- One half of the casing round a robot thumb's base segment, on the side toward the back of the hand.
- Datum: base pivot axis; x toward the middle joint at 56 mm, z toward the gripping side, y outward from the plane where the halves meet.
- The metal frame inside reaches y 8.15. An M1.6 thread lies at x 49.8, z 6.2, in a face at y 4.1.
- The base pivot's 3 mm pin ends in a countersunk screw head flush at y 9.05. The carrier round it reaches y 4.2 and swings by 35°.
- Two spacers, 2.3 mm across and tapped M1.4, reach y 4.5 at (x -0.1, z -12.4) and (48, -16.4).
- The middle segment turns on the middle joint. Its flanks reach y 9.3, level with this cover's side wall.
- The other half has a small raised mark on its gripping-side rim at x 22, 3 mm wide.
- A soft pad covers the gripping side from x 14 to 46.
- Carries no drive force; must come off for service.
- Yearly need: 1,000.

A thin sculpted half shell with no drive load is a job for injection moulding: PC-ABS with 1.2 mm walls, drafted from the meeting plane so that it leaves the mould straight.

The outline follows what moves. A cheek surrounds the base pivot, the gripping side is cut away beside it for the carrier, and a notch clears the middle segment.

Two bosses take the spacers, which line up both halves. Their screws sit in wells with the seat at y 6.4. A third boss reaches the frame at y 4.1 and takes a countersunk M1.6 screw, so the cover is tied to metal as well as to its other half. At the pivot a boss ends at y 4.4, 0.2 mm clear of the carrier.

A relief 0.6 mm deep in the rim at x 22 gives room for the other half's raised mark, so the seam closes.

The part in FreeCAD (millimetres):

```python
"""Thumb back cover. It is built on the negative y side: the brief's outward y is -y here."""

import math
import FreeCAD as App
import Part
from FreeCAD import Vector

FINGER_PITCH = 19.15
CARRIER_Y = (-4.2, 5.4)
LUG_W = 8.2
THUMB_HEAD = 9.05
SLEEVE_HEAD_D = 3.9
SLEEVE_D = 3
THUMB_WALL = 1.2
THUMB_GATES, GATE_W, GATE_RELIEF = {1: 22, -1: 34}, 3, 0.6  # x of each cover's gate, on its rim under the pad; the other cover's rim is sunk there for the vestige
THUMB_TIES, THUMB_SCREW = [(-0.1, -12.4), (48, -16.4)], (49.8, 6.2)
THUMB_TIE_SEAT, THUMB_SCREW_HEAD = 6.4, 7.2
TIE_SPACER = (1.4, 2.3, 9)  # tapped right through for a screw from each cover; it also lines the covers up
BASE_ROWS = [(-4.2, -14.9, 10.6, 9.2), (7, -16.7, 12.8, 9.5), (15, -17.6, 14, 9.6), (30, -18.4, 13.5, 9.6), (40, -18.7, 12.7, 9.6),
             (47, -18.9, 11.6, 9.6), (56, -18.6, 8.4, 9.5), (64.5, -17.1, 5, 9.1)]


def turned(point, angle, about=(0, 0)):
    """The point, given from `about`, turned counter-clockwise."""
    c, s = math.cos(math.radians(angle)), math.sin(math.radians(angle))
    return about[0] + point[0] * c - point[1] * s, about[1] + point[0] * s + point[1] * c


def heading(a, b):
    return math.degrees(math.atan2(b[1] - a[1], b[0] - a[0]))


def joined(corners):
    """A wire from corners that are (point,) or (start, middle, end) of an arc."""
    edges = []
    for this, following in zip(corners, corners[1:] + corners[:1]):
        if len(this) == 3:
            edges.append(Part.Arc(*this).toShape())
        if (following[0] - this[-1]).Length > 1e-6:
            edges.append(Part.makeLine(this[-1], following[0]))
    return Part.Wire(edges)


def outline(y, *points):
    """A polygon at the height y through (x, z) or (x, z, corner radius)."""
    points = list(points)
    corners = []
    for before, p, after in zip(points[-1:] + points, points, points[1:] + points[:1]):
        if len(p) < 3:
            corners.append((Vector(p[0], y, p[1]),))
            continue
        come = heading(before, p)
        turn = (heading(p, after) - come + 180) % 360 - 180
        r, leg = math.copysign(p[2], turn), p[2] * math.tan(math.radians(abs(turn) / 2))
        centre = turned((-leg, r), come, p)
        arc = [turned((0, -r), come + turn * k / 2, centre) for k in range(3)]
        corners.append(tuple(Vector(x, y, z) for x, z in arc))
    return joined(corners)


def rect(y, x0, x1, z0, z1):
    return outline(y, (x0, z0), (x1, z0), (x1, z1), (x0, z1))


def hole(at, d, depth, sink, sunk=1):
    """The parts of a hole from `at` along y. sink: diameter of its 90 degree mouth, which may lie `sunk` under the skin."""
    inward = Vector(0, 1, 0)
    return [Part.makeCylinder(sink / 2, sunk, at - inward * sunk, inward),
            Part.makeCone(sink / 2, d / 2, (sink - d) / 2, at, inward),
            Part.makeCylinder(d / 2, depth, at, inward)]


def taper(low, high):
    """A drafted prism from the wire `low` to the wire `high`."""
    return Part.makeLoft([low, high], True, True)


SPANS, DRAFT = 14, math.tan(math.radians(1.5))
FULLNESS = 3.6


def spline(points, start, end):
    """A cubic spline through the points at the parameters 0, 1, 2..., with the given derivatives at its ends."""
    last = len(points) - 1
    steps = [start, *(b - a for a, b in zip(points, points[1:])), end]
    bends = [b - a for a, b in zip(steps, steps[1:])]
    diagonal = [2.0] + [4.0] * (last - 1) + [2.0]
    for i in range(1, last + 1):
        bends[i] = bends[i] - bends[i - 1] * (1 / diagonal[i - 1])
        diagonal[i] -= 1 / diagonal[i - 1]
    bends[last] = bends[last] * (1 / diagonal[last])
    for i in range(last - 1, -1, -1):
        bends[i] = (bends[i] - bends[i + 1]) * (1 / diagonal[i])
    poles = [points[0], points[0] + start * (1 / 3),
             *(p - q for p, q in zip(points[1:-1], bends[1:-1])),
             points[-1] - end * (1 / 3), points[-1]]
    curve = Part.BSplineCurve()
    curve.buildFromPolesMultsKnots(poles, [4] + [1] * (last - 1) + [4], [float(k) for k in range(last + 1)], False, 3)
    return curve.toShape()


def half_section(x, z0, z1, high):
    """Half a superellipse across X, from z1 over the height `high` toward -y to z0; it leans in from its widest line by the draft."""
    z, half, lean = (z0 + z1) / 2, (z1 - z0) / 2, DRAFT * abs(high)
    fine = []
    for k in range(401):
        t = k * math.pi / 400
        rise = abs(math.sin(t)) ** (2 / FULLNESS) if 0 < k < 400 else 0
        fine.append(Vector(x, -high * rise, z + (half - lean * rise) * math.copysign(abs(math.cos(t)) ** (2 / FULLNESS), math.cos(t))))
    run = [0]
    for a, b in zip(fine, fine[1:]):
        run.append(run[-1] + (b - a).Length)
    points, i = [fine[0]], 0
    for k in range(1, SPANS):
        s = run[-1] * k / SPANS
        while run[i + 1] <= s:
            i += 1
        points.append(fine[i] + (fine[i + 1] - fine[i]) * ((s - run[i]) / (run[i + 1] - run[i])))
    points.append(fine[-1])
    start, end = (Vector(0, -way * high, -lean).normalize() * (run[-1] / SPANS) for way in (1, -1))
    return spline(points, start, end)


def rounded_end(row, depth):
    """Rows that close an end over `depth`, flat with that edge radius."""
    x, z0, z1, half = row
    rows = []
    for f in (0.15, 0.3, 0.45, 0.6, 0.75, 0.87, 0.95, 1):
        edge = depth * (1 - f)
        rows.append((x + depth * (1 - math.sqrt(1 - f * f)), z0 + edge, z1 - edge, half - edge))
    return rows


def even(rows, count):
    """Rows at even steps, on curves that pass through the given ones and never overshoot them."""
    steps = [math.hypot(b[0] - a[0], max(abs(v - u) for u, v in zip(a[1:], b[1:]))) for a, b in zip(rows, rows[1:])]
    rates = [[(v - u) / h for u, v in zip(a, b)] for a, b, h in zip(rows, rows[1:], steps)]
    slopes = [rates[0], *([2 * p * q / (p + q) if p * q > 0 else 0 for p, q in zip(a, b)] for a, b in zip(rates, rates[1:])), rates[-1]]
    out = []
    for i in range(count):
        s, k = i * sum(steps) / (count - 1), 0
        while k < len(steps) - 1 and s > steps[k]:
            s, k = s - steps[k], k + 1
        t, h = s / steps[k], steps[k]
        out.append([(1 + 2 * t) * (1 - t) ** 2 * a + t * (1 - t) ** 2 * h * p + t * t * (3 - 2 * t) * b + t * t * (t - 1) * h * q
                    for a, b, p, q in zip(rows[k], rows[k + 1], slopes[k], slopes[k + 1])])
    return out


def base_skin(inset=0):
    """A smooth solid along X through the rows (x, z0, z1, half its width in y), `inset` under that skin."""
    rows = []
    for k, r in enumerate(BASE_ROWS):
        a, b = BASE_ROWS[max(k - 1, 0)], BASE_ROWS[min(k + 1, len(BASE_ROWS) - 1)]
        rows.append((r[0], *(r[i] + inset * math.hypot(1, (b[i] - a[i]) / (b[0] - a[0])) * (1 if i == 1 else -1) for i in range(1, 4))))
    first, last = rows[0], rows[-1]
    rows = [*rounded_end((first[0] + inset, *first[1:]), max(4.5 - inset, 1)), *rows[1:-1], (last[0] + inset / 2, *last[1:])]
    sections = [Part.Wire([half_section(x, z0, z1, half), half_section(x, z0, z1, -half)]) for x, z0, z1, half in even(rows, 36)]
    return Part.makeLoft(sections, True, False, False, 8)


def cone_y(at, y0, y1, d0, d1):
    """A drafted round boss or hole along y."""
    return Part.makeCone(d0 / 2, d1 / 2, abs(y1 - y0), Vector(at[0], y0, at[1]), Vector(0, y1 - y0, 0))


def thumb_cover_outline():
    """A cover from the side, drafted: a cheek round the base pivot, and a notch and a horn round the middle segment."""
    def edge(y, lean):
        heel = BASE_ROWS[0][0] + 0.02 + lean
        return outline(y, (heel, -22), (63.4 - lean, -22), (63.4 - lean, -14.5, 0.6), (56, -17.2, 15), (49.4, -14.7, 1.5), (47, -7.6, 8), (49.6, -0.5, 8), (52.2, 4.6, 4),
                       (55 - lean, 7.4, 0.5), (55 - lean, 17), (13 + lean, 17), (9.4 + lean, 3.9, 4), (-3, 4.4, 3), (heel, 2.4))

    return taper(edge(0, 0), edge(-12, 0.2))


def carrier_way():
    return taper(rect(1, -9, -2.2, -3.95, 6), rect(1 - 6.8, -9, -2.4, -3.8, 6))


def gate_relief():
    """In a cover's rim, across from the other's gate."""
    x = THUMB_GATES[1]
    mouth, floor = (rect(y, x - half, x + half, 10 + lean, 15 - lean)
                    for y, half, lean in ((0, GATE_W / 2 + 1, 0), (-GATE_RELIEF, GATE_W / 2 + 0.9, 0.1)))
    return taper(mouth, floor)


def thumb_screw_wells(over=0):
    """Room for the heads of the screws that hold a cover, with a wall `over` thick under it and 0.9 of that round it."""
    wells = [(THUMB_SCREW, THUMB_SCREW_HEAD, 3.1), *((at, THUMB_TIE_SEAT, 2.7) for at in THUMB_TIES)]
    return [cone_y(at, over - seat, -11, d + 1.8 * over, d + 1.8 * over + 0.15) for at, seat, d in wells]


def thumb_cover():
    """The half on the back's side."""
    room = base_skin(THUMB_WALL)
    slab = Part.Face(rect(1, BASE_ROWS[0][0] + THUMB_WALL, 70, -30, 30)).extrude(Vector(0.017, -1, 0) * 13)
    room = room.common(slab)
    room = room.cut([cone_y(at, 0, -11, 4.4, 4.65) for at in THUMB_TIES])
    room = room.cut([cone_y((0, 0), CARRIER_Y[0] - 0.2, -11, 5.4, 5.6),
                     cone_y(THUMB_SCREW, -LUG_W / 2, -11, 3.5, 3.7)])
    room = room.cut(thumb_screw_wells(1))

    part = base_skin().common(thumb_cover_outline())
    part = part.cut(room)
    part = part.cut([carrier_way(), gate_relief(), *thumb_screw_wells()])
    part = part.cut(hole(Vector(0, -THUMB_HEAD, 0), SLEEVE_D + 0.1, 6, SLEEVE_HEAD_D))
    part = part.cut(hole(Vector(THUMB_SCREW[0], -THUMB_SCREW_HEAD, THUMB_SCREW[1]), 1.7, 5, 3, sunk=0.1))
    thread_d, d, length = TIE_SPACER
    for at in THUMB_TIES:
        part = part.cut([cone_y(at, 0, -length / 2, d + 0.15, d + 0.05),
                         cone_y(at, 0, -THUMB_TIE_SEAT, thread_d + 0.3, thread_d + 0.15)])
    return part.removeSplitter()


result = thumb_cover()
Part.show(result)
```
